Lower skirts on a small driverless vehicle need a firm support out from the chassis wall, and they take knocks of up to 150 N, worst when pressed down on a skirt's outer edge, 197 mm out from the wall's face. The wall offers two M6 threads 30 mm apart on a level line; from that line the skirts' seat lies 17 mm lower, with two M4 screws, also 30 apart and in line with the M6 ones, 158 mm out from the wall's face. Moving parts below and a laser's view above leave room from 27 mm under the line to 18 over it, and the skirt's inside is 180 mm out. Floors are wet and soiled, and 40 pieces are needed a year.

This is a cantilever with a flat seat, so one angle of folded sheet does it. Nothing needs welding, and laser and press brake suit forty a year.

I take S235, 4 mm thick and 60 wide. Pressed down with 150 N at the skirt's edge, 193 mm from the upright, the root sees 150 × 193 / (60 × 4² / 6) = 181 MPa, against a yield of 235. At 3 mm it would see 322 and stay bent.

The arm is 172 mm long, which carries it 14 mm past the M4 holes and stops short of the skirt. Those holes are tapped straight into the 4 mm sheet, one diameter of thread, enough for skirt screws.

The upright is 34 mm high and stands above the arm, so nothing hangs into the moving parts below. Two 6.6 mm holes take the M6 screws. Powder coating keeps the wet off.

The model, in CadQuery:

```python
"""Outrigger, drawn where it stands on the vehicle: x points out from the wall, whose face lies at x = 90, and z up, with the line of the M6 threads at z = 182."""

import cadquery as cq

CLEAR = {2: 2.4, 2.5: 2.9, 3: 3.4, 4: 4.5, 5: 5.5, 6: 6.6, 8: 9, 12: 13.5}  # ISO 273 clearance holes
LEDGE_Z = 165
SKIRT_SCREW, BAND_SCREWS = (248, 185), [(248, 215), (110, 369)]
WALL_X = 90
WALL_T = 4
OUTRIGGER_Y, OUTRIGGER_X, OUTRIGGER_SCREWS = (170, 230), 262, [(185, 182), (215, 182)]


def angle_bracket(t, r, z, reach, height, y):
    """Stands on the wall's outside and reaches out at z, with a square bend of inside radius r."""
    middle = sum(y) / 2
    return (
        cq.Workplane("XZ", origin=(0, y[1], 0))  # its z is -y
        .polyline([
            (WALL_X, z + height),
            (WALL_X, z),
            (reach, z),
            (reach, z + t),
            (WALL_X + t, z + t),
            (WALL_X + t, z + height),
        ])
        .close()
        .extrude(y[1] - y[0])
        .edges("|Y")
        .edges(cq.selectors.NearestToPointSelector((WALL_X, middle, z)))
        .fillet(r + t)
        .edges("|Y")
        .edges(cq.selectors.NearestToPointSelector((WALL_X + t, middle, z + t)))
        .fillet(r)
    )


wall_holes = (
    cq.Workplane("YZ", origin=(WALL_X, 0, 0))
    .pushPoints(OUTRIGGER_SCREWS)
    .circle(CLEAR[6] / 2)
    .extrude(WALL_T)
)
ledge_holes = (
    cq.Workplane("XY", origin=(0, 0, LEDGE_Z - WALL_T))
    .pushPoints([SKIRT_SCREW, BAND_SCREWS[0]])
    .circle(4 / 2)
    .extrude(WALL_T)
)

arm = (
    angle_bracket(WALL_T, WALL_T, LEDGE_Z - WALL_T, OUTRIGGER_X, 34, OUTRIGGER_Y)
    .cut(wall_holes)
    .cut(ledge_holes)
)

result = arm
```
